The chain case of an underwater auger drive is packed with grease and closed by a folded cover. Seal the joint.

- The case's mouth has a flat brass land, 124 × 343 mm over its outside and 9 mm wide on its straight sides. The lower front corner is cut off, 14 mm across by 34 mm up, and along the cut the land is only 4.8 mm wide. The land's outer corners at the front are rounded to a radius of 10 mm.
- The cover is flat over a width of 118 mm; beyond that its bends begin.
- Stops hold the closed cover 4 mm off the land. Both faces are laser-cut or folded sheet, not machined, and uneven by some tenths of a millimetre.
- Grease and mineral oil inside, oily water at up to 10 m outside.
- The cover comes off for chain service.

Needed: 30 a year.

Unmachined sheet faces need a soft seal that follows them with little force. Closed-cell nitrile foam does, stands oil and grease, and soaks up no water. At 6 mm thick it is squeezed to the 4 mm gap, by a third, which swallows tenths of unevenness and still springs back after the cover has been off. At 10 m the water squeezes the foam's cells too, so the seal is to be tested there.

The gasket is a single ring without joints, cut from sheet by a knife plotter or water jet, so no cutting die is needed for 30 a year. It must not be laser-cut: most nitrile foam contains PVC, which gives off toxic hydrogen chloride in the beam. Its outside is 118 mm wide, to stay on the cover's flat part, and follows the mouth's cut corner. The corners at the front are rounded.

The strip is 7 mm wide. On the long sides 6 mm of it lies on the land and 1 mm stands inside, which is harmless. Along the cut corner only 4.8 mm lies on the land and 2.2 mm stands inside. The seal is narrowest there, so the test at 10 m must watch that corner.

The model, in build123d:

```python
"""Case gasket."""

from build123d import *

BRASS = 5
CASE_W = 124
CASE_ENDS = (-68, 275)
CASE_CORNER = (14, 34)
COVER_T = 3
COVER_FLAT = CASE_W / 2 - COVER_T  # half the width that stays flat between the cover's bends
FOAM_T = 6
FOAM_W = 7


def outline(points):
    """A polygon; a third number rounds that corner."""
    with BuildSketch() as shape:
        Polygon(*[p[:2] for p in points], align=None)
        for p in points:
            if len(p) > 2:
                fillet(shape.vertices().sort_by_distance((*p[:2], 0))[0], p[2])
    face = shape.sketch.face()
    return Sketch([face if face.normal_at().Z > 0 else -face])


CUT = Mode.SUBTRACT


def case_outline(half, r):
    """The case's mouth, out to half its width on either side; r rounds the corners at the front."""
    (low, high), toe = CASE_ENDS, CASE_CORNER[0] - CASE_W / 2
    return outline([(half, low), (toe, low, r), (-half, low + (half + toe) * CASE_CORNER[1] / CASE_CORNER[0], r), (-half, high, r), (half, high)])


with BuildPart() as gasket:
    with BuildSketch():
        add(case_outline(COVER_FLAT, 2 * BRASS))
        offset(amount=-FOAM_W, mode=CUT)
    extrude(amount=FOAM_T)

result = gasket.part
```
